This propeller turns clockwise, seen from above, in a duct of a toy quadcopter, and must lift 32 g at 18,000 rpm for no more than 2 mN m, and 56 g at 23,800 rpm for 3.5 mN m. It sits on a motor whose flat cap is 10.4 mm across; from the cap rises a 1.5 mm shaft, 4.2 mm high, with a straight knurl of 1.56 mm from 0.6 to 3.6 mm. The duct's wall has a radius of 31.5 mm at 0.9 mm above the cap and flares upward, and a guard begins about 8 mm above the cap. Users replace damaged propellers themselves and must not confuse the two hands. Each aircraft has two of this hand, so 200,000 are needed a year.

With thrust, speed and duct given, I use three broad blades and a tip radius of 29.4 mm, which leaves more than 2 mm to the wall for wobble and a dented duct. The chord is 13.3 mm at 18 mm radius, where the blade is pitched at about 16°, and narrows towards the tip.

PA6 is tough enough to survive a touch against the duct, and moulding repeats the twisted, cambered blades cheaply. They are about 1.1 mm thick in the middle and 0.6 at the edges.

The hub is 10.4 mm wide and 4.9 high, cored from below so that it does not sink. Its 1.49 mm bore is pressed over the knurl, so there is no screw to lose. The hub's outer edge stands 0.7 mm off the motor cap, and a lever fits there for removal. One raised dot on top marks the clockwise hand.

The part in FreeCAD (millimetres):

```python
"""Clockwise propeller."""

import FreeCAD as App
import Part
from FreeCAD import Vector

SHAFT_D = 1.5
HUB_D = 10.4
HUB_H = 4.9
HUB_BORE, PRY_GAP = SHAFT_D - 0.01, 0.7  # it pulls off with 20 to 30 N, and a lever goes under its skirt
DOT_D, DOT_H = 1.3, 0.3  # one dot marks a clockwise propeller and its motor, two an anticlockwise one
BLADE = [  # radius, leading edge, trailing edge, height of the leading edge, fall to the trailing edge
    (3.5, 2.6, -2.8, 3.7, 2.2),
    (8, 3.9, -4.2, 3.7, 2.7),
    (13, 5.6, -6.0, 3.7, 3.6),
    (18, 6.2, -6.6, 3.7, 3.7),
    (23, 6.1, -6.4, 3.7, 3.2),
    (30, 5.2, -5.4, 3.6, 2.3),
]
PROP_R, BLADE_T, BLADE_EDGE = 29.6, 1.0, 0.6
LEAD_IN = 0.3


def blade_z(row, s):
    """The camber line, s from 0 at the leading edge to 1 at the trailing edge."""
    return row[3] - row[4] * (0.65 * s + 0.35 * s * s)


def spline(points, parameters):
    curve = Part.BSplineCurve()
    curve.interpolate(Points=points, Parameters=parameters)
    return curve.toShape()


def blade_section(row):
    r, lead, trail = row[:3]
    stations = [k / 4 for k in range(5)]
    top, under = [], []
    for s in stations:
        thick = BLADE_EDGE + (BLADE_T + 1.5 / r - BLADE_EDGE) * 4 * s * (1 - s)
        y, z = lead + (trail - lead) * s, blade_z(row, s)
        top.append(Vector(r, y, z + thick / 2))
        under.append(Vector(r, y, z - thick / 2))
    return Part.Wire([
        spline(top, stations),
        Part.makeLine(top[-1], under[-1]),
        spline(under[::-1], stations),
        Part.makeLine(under[0], top[0]),
    ])


def blade_trim():
    """What is cut away around the blade's tip."""
    x, y = PROP_R + 0.1, 2.9
    corners = [(20, 9), (35, 9), (35, -9), (PROP_R - 1.6, -9), (x, y), (20, 9)]
    profile = Part.Face(Part.makePolygon([Vector(a, b, -5) for a, b in corners]))
    block = profile.extrude(Vector(0, 0, 15))
    tip = [e for e in block.Edges if abs(e.CenterOfMass.x - x) < 1e-4 and abs(e.CenterOfMass.y - y) < 1e-4]
    return block.makeFillet(3.5, tip)


def unmarked_propeller():
    """It turns anticlockwise."""
    blade = Part.makeLoft([blade_section(row) for row in BLADE], True, False, False, 8)
    blade = blade.cut(blade_trim())

    skirt = Part.makeCone(HUB_D / 2, HUB_D / 2 - 0.07, HUB_H - PRY_GAP, Vector(0, 0, PRY_GAP))
    rim = [e for e in skirt.Edges if abs(e.CenterOfMass.z - HUB_H) < 1e-4]
    skirt = skirt.makeFillet(0.4, rim)
    hub = Part.makeCylinder(HUB_D / 2 - 2, PRY_GAP).fuse(skirt)

    blades = [blade.rotated(Vector(0, 0, 0), Vector(0, 0, 1), angle) for angle in (0, 120, 240)]
    propeller = hub.multiFuse(blades).removeSplitter()

    core_h = HUB_H - 1.2
    core = Part.makeCone(HUB_D / 2 - 1.1, HUB_D / 2 - 1.2, core_h).cut(Part.makeCone(1.9, 2, core_h))
    propeller = propeller.cut(core)  # cored

    propeller = propeller.cut(Part.makeCylinder(HUB_BORE / 2, HUB_H))  # pressed on the shaft's knurl
    return propeller.cut(Part.makeCone(HUB_BORE / 2 + LEAD_IN, HUB_BORE / 2, LEAD_IN))


propeller = unmarked_propeller().mirror(Vector(0, 0, 0), Vector(0, 1, 0))
hub_dot = Part.makeCylinder(DOT_D / 2, DOT_H + 0.2, Vector(HUB_D / 2 - 2.2, 0, HUB_H - 0.2))

result = propeller.fuse(hub_dot).removeSplitter()
Part.show(result)
```
